A toy robot's battery pack is open toward the robot's back, and this part shuts its bare solder tags and leads in. Measure from the middle of the pack's outer face: x across, y up, depth inward. The opening lies at depth 21.5 and runs round circles at (±14, -20.3) r 4.7, (±27.6, -12.6) r 4.7, (±25.6, 23.5) r 6.7 and (0, 22) r 8.7, with side bays round (±32, -12) r 4.2. Tags end at depth 20. Two 4.6 mm bosses of the back pass through at (±14, 0), and a plug needs 14 x 10 mm at (0, -11.2). The back's rounded shoulders enter the upper outer corners: each is round about a line along x at y 27.5 and depth 39.5, and its radius grows in an arc from 3 at x = ±19 through 15.2 at ±26.5 to 22.8 at ±35.5. A slide switch at (0, -20) has its rear at depth 7.7 and three pins in a row along x, 4.7 mm apart; it must not be pushed in. The door's M2 nut at (0, 20.5) sits in a pocket whose mouth is at depth 10.5, and must stay there. We make 200,000 a year.

The part closes a hole and props two things from behind, so one ABS moulding does it all: a flat plate with ribs on one side, drawn straight out of the mould.

The plate is 1 mm thick, from depth 21.5 to 20.5, which leaves 0.5 mm over the tags. Its edge is 0.05 mm inside the opening, a gap for glue. The boss holes are 4.9 mm, and the upper corners are cut back 0.2 mm clear of the shoulders.

Two ribs, 1.2 mm thick at the tip, reach 12.8 mm down to the switch. They stand 4.7 mm apart, so each passes between two pins and bears on the body. A third rib, 5 x 0.9 mm, ends 0.2 mm short of the nut pocket's mouth. A nut pushed by its screw meets this rib while most of it is still in the pocket. All three ribs thicken toward the plate by 0.55 degrees a side for release.

The part in CadQuery (millimetres):

```python
"""Pack cover. The origin is the middle of the pack's outer face; z points outward, so a depth d lies at z = -d."""

from math import acos, atan2, cos, degrees, dist, radians, sin, tan
import cadquery as cq

THIN_WALL = 1.3
CORE_DRAFT = 0.55
PLAY = 0.2
BOSS_D = 4.4
GLUE = 0.05
TORSO_BACK = 18
RING_Z, DOME = 147, [(19, 3), (26.5, 15.2), (35.5, 22.8)]
DOOR_SCREW_Y = 20.5
DOOR_TAB = 6.5
NUT_T = 1.6
KEEPER_W, KEEPER_T = 5, 0.9
PACK_Y, PACK_Z = 39.5, 119.5
PACK_DEPTH = PACK_Y - TORSO_BACK
PACK_RIM = [(14, -20.3, 6), (27.6, -12.6, 6), (25.6, 23.5, 8), (0, 22, 10)]
PACK_FACE = [(13, -19.8, 5.5), (26.8, -12.5, 5.5), (27, 15.6, 5), (0, 20, 8.3)]
POD, PACK_SCREWS_X, COVER_T = (32, -12, 5.5), (-14, 14), 1
SWITCH_Y = -20
SWITCH_BODY = (12.7, 6.7, 6.4)
SWITCH_PITCH = 4.7
SUPPLY_WINDOW, SUPPLY_WINDOW_Z = (14, 10, 3), 108.3  # the pack's lead is plugged in through it


def slope(angle):
    return tan(radians(angle))


def polar(radius, angle, centre=(0, 0)):
    return (centre[0] + radius * cos(radians(angle)), centre[1] + radius * sin(radians(angle)))


def bearing(a, b):
    return degrees(atan2(b[1] - a[1], b[0] - a[0]))


def both(half):
    """A symmetric outline from its +x half."""
    return half + [(-x, y, r) for x, y, r in reversed(half) if x]


def belt(circles, z, inset=0):
    """The outline that a belt takes round circles (x, y, r) listed anticlockwise."""
    rings = [((x, y), r - inset) for x, y, r in circles]
    pairs = list(zip(rings, rings[1:] + rings[:1]))
    leave = [bearing(a, b) - degrees(acos((ra - rb) / dist(a, b))) for (a, ra), (b, rb) in pairs]
    centre, radius = rings[0]
    outline = cq.Workplane("XY", origin=(0, 0, z)).moveTo(*polar(radius, leave[-1], centre))
    for k, ((a, ra), (b, rb)) in enumerate(pairs):
        wrap = (leave[k] - leave[k - 1]) % 360
        outline = outline.threePointArc(polar(ra, leave[k] - wrap / 2, a), polar(ra, leave[k], a))
        outline = outline.lineTo(*polar(rb, leave[k], b))
    return outline.close().val()


def rib(x, y, width, length, top, root):
    """A rib that stands on the root, width by length at its top and widening by the draft."""
    height = top - root
    grow = 2 * height * slope(CORE_DRAFT)
    return (
        cq.Workplane("XY", origin=(x, y, root))
        .rect(width + grow, length + grow)
        .extrude(height, taper=CORE_DRAFT)
    )


NUT_SEAT = DOOR_TAB + 1.2
NUT_MOUTH = NUT_SEAT + NUT_T + 1.2


def nut_keeper(y, root):
    """A rib of the cover, across the mouth of the nut's pocket, so that the screw can't push the nut out."""
    return rib(0, y, KEEPER_W, KEEPER_T, -NUT_MOUTH - PLAY, root)


def domes():
    """The room that the domes take on both sides, with play."""
    (x0, r0), (x1, r1), (x2, r2) = DOME
    x0 -= PLAY * 1.1
    return (
        cq.Workplane("XY", origin=(0, RING_Z - PACK_Z, -PACK_Y))
        .moveTo(x0, 0)
        .lineTo(x0, r0)
        .threePointArc((x1 - PLAY * 0.7, r1 + PLAY * 0.7), (x2, r2 + PLAY * 1.15))
        .lineTo(x2, 0)
        .close()
        .revolve(360, (0, 0, 0), (1, 0, 0))
        .mirror("YZ", union=True)
    )


SWITCH_FOOT = -THIN_WALL - SWITCH_BODY[2]


def make_pack_cover():  # shuts the pack's bare tags and leads in where the back curves away, and holds the switch in its pocket
    face = COVER_T - PACK_DEPTH
    inset = THIN_WALL + GLUE

    # the sheet, a slice of the pack's inside
    pack = cq.Solid.makeLoft(
        [belt(both(PACK_RIM), -PACK_DEPTH, inset), belt(both(PACK_FACE), -inset, inset)], True
    )
    slab = cq.Workplane("XY", origin=(0, 0, face)).box(100, 100, 2 * COVER_T + 2, centered=(True, True, False))
    cover = cq.Workplane(obj=pack).cut(slab.union(
        cq.Workplane("XY", origin=(0, 0, face)).box(100, 100, PACK_DEPTH, centered=(True, True, False))
    ))
    x, y, r = POD
    pod = (
        cq.Workplane("XY", origin=(0, y, -PACK_DEPTH))
        .slot2D(2 * (x + r - inset), 2 * (r - inset))
        .extrude(COVER_T, taper=6)
    )
    cover = cover.union(pod)

    # ribs for the switch and the nut
    for x in (-SWITCH_PITCH / 2, SWITCH_PITCH / 2):
        cover = cover.union(rib(x, SWITCH_Y, 1.2, 5, SWITCH_FOOT, face))
    cover = cover.union(nut_keeper(DOOR_SCREW_Y, face))

    # openings
    length, width, radius = SUPPLY_WINDOW
    window = (
        cq.Workplane("XY", origin=(0, SUPPLY_WINDOW_Z - PACK_Z, -PACK_DEPTH - 1))
        .rect(length, width)
        .extrude(COVER_T + 2)
        .edges("|Z")
        .fillet(radius)
    )
    screws = (
        cq.Workplane("XY", origin=(0, 0, -PACK_DEPTH - 1))
        .pushPoints([(x, 0) for x in PACK_SCREWS_X])
        .circle((BOSS_D + 0.5) / 2)
        .extrude(COVER_T + 2)
    )
    return cover.cut(domes()).cut(window).cut(screws)


result = make_pack_cover()
```
